A suction duct on a paint hood needs a shielded air inlet on one side. Air drawn in here sweeps down past the spray gun, so your part must not throttle it.

Use the duct's upright axis and heights from the painted wall, in mm. The duct's half axes, the first one toward you, are 130 × 94 at height 370, 92 × 81 at 425 and 76 × 76 at 462. Its opening is 52 wide, from 409 to 454 high. Your part is bonded on round it.

A flat cap covers your mouth on 3 mm spacers. Its two M4 screws are 144 apart at height 460. A 16 mm bar crosses above you, 86 from the axis, with its centre at 475. Stay within 205 of the axis and under 485. It sees rain, paint mist and solvent. 12 a year.

The cap's screws are 144 mm apart but the duct's opening is only 52 mm wide, so the part is a funnel: 164 × 36 mm at the mouth, 192 mm from the axis, narrowing and growing taller toward the duct. Near the duct the passage still has about 3,200 mm², twice the opening's 1,580, so the funnel itself does not throttle. The tightest place is the 3 mm gap under the cap, about 900 mm².

The side walls are 16 mm thick, because the screws sit in them: each M4 insert, melted in, has plastic all round. Top and bottom need only 3.5 mm.

A curved funnel at twelve a year is a print, in PETG. It stands on its flat mouth. From there the walls lean out by less than 45°, so no support is needed. Conductive, solvent-proof paint seals it.

The other end is cut to the duct's own shape with a 0.15 mm gap for the adhesive. The top slopes down toward the duct and passes under the bar.

The model, in build123d:

```python
"""Horn."""

from functools import cache
from build123d import *

PLATE_3 = 3.04
SHELL_TOP = 240
DUCT_Z = SHELL_TOP + PLATE_3
DUCT_ROWS = [(DUCT_Z, 176, 104), (300, 162, 102), (370, 130, 94), (425, 92, 81), (462, 76, 76)]
HORN_ROWS = [(55, 412, 96, 96), (100, 432, 100, 58), (150, 450, 126, 42), (192, 460, 164, 36)]  # x, z, width, height
HORN_BOLT = 72
UP = (Align.CENTER, Align.CENTER, Align.MIN)


def rounds(points, d, low, high, plane=Plane.XY, mode=Mode.ADD):
    """Round bosses between two heights over a plane."""
    with Locations(*[plane.location * Pos(x, y, low) for x, y in points]):
        Cylinder(d / 2, high - low, align=UP, mode=mode)


def holes(points, d, low, high, plane=Plane.XY):
    rounds(points, d, low, high, plane, Mode.SUBTRACT)


@cache
def oval_body(rows, more=0):
    """Smooth solid through level ovals (z, a, b), grown by more."""
    with BuildPart() as body:
        for z, a, b in rows:
            with BuildSketch(Plane.XY.offset(z)):
                Ellipse(a + more, b + more)
        loft()
    return body.part


def horn_body(side_wall=0, top_wall=0):
    with BuildPart() as horn:
        for x, z, width, height in HORN_ROWS:
            with BuildSketch(Plane.YZ.offset(x)):
                with Locations((0, z)):
                    RectangleRounded(width - 2 * side_wall, height - 2 * top_wall, 0.36 * min(height - 2 * top_wall, width - 2 * side_wall))
        loft()
    return horn.part


HORN_BOLTS = [(-HORN_BOLT, HORN_ROWS[-1][1]), (HORN_BOLT, HORN_ROWS[-1][1])]


@cache
def make_horn():  # lets air in behind the nozzle
    mouth = HORN_ROWS[-1][0]
    with BuildPart() as horn:
        add(horn_body())
        add(horn_body(16, 3.5), mode=Mode.SUBTRACT)
        add(oval_body(tuple(DUCT_ROWS), 0.15), mode=Mode.SUBTRACT)
        holes(HORN_BOLTS, 5, mouth - 8, mouth, Plane.YZ)
    return horn.part


result = make_horn()
```
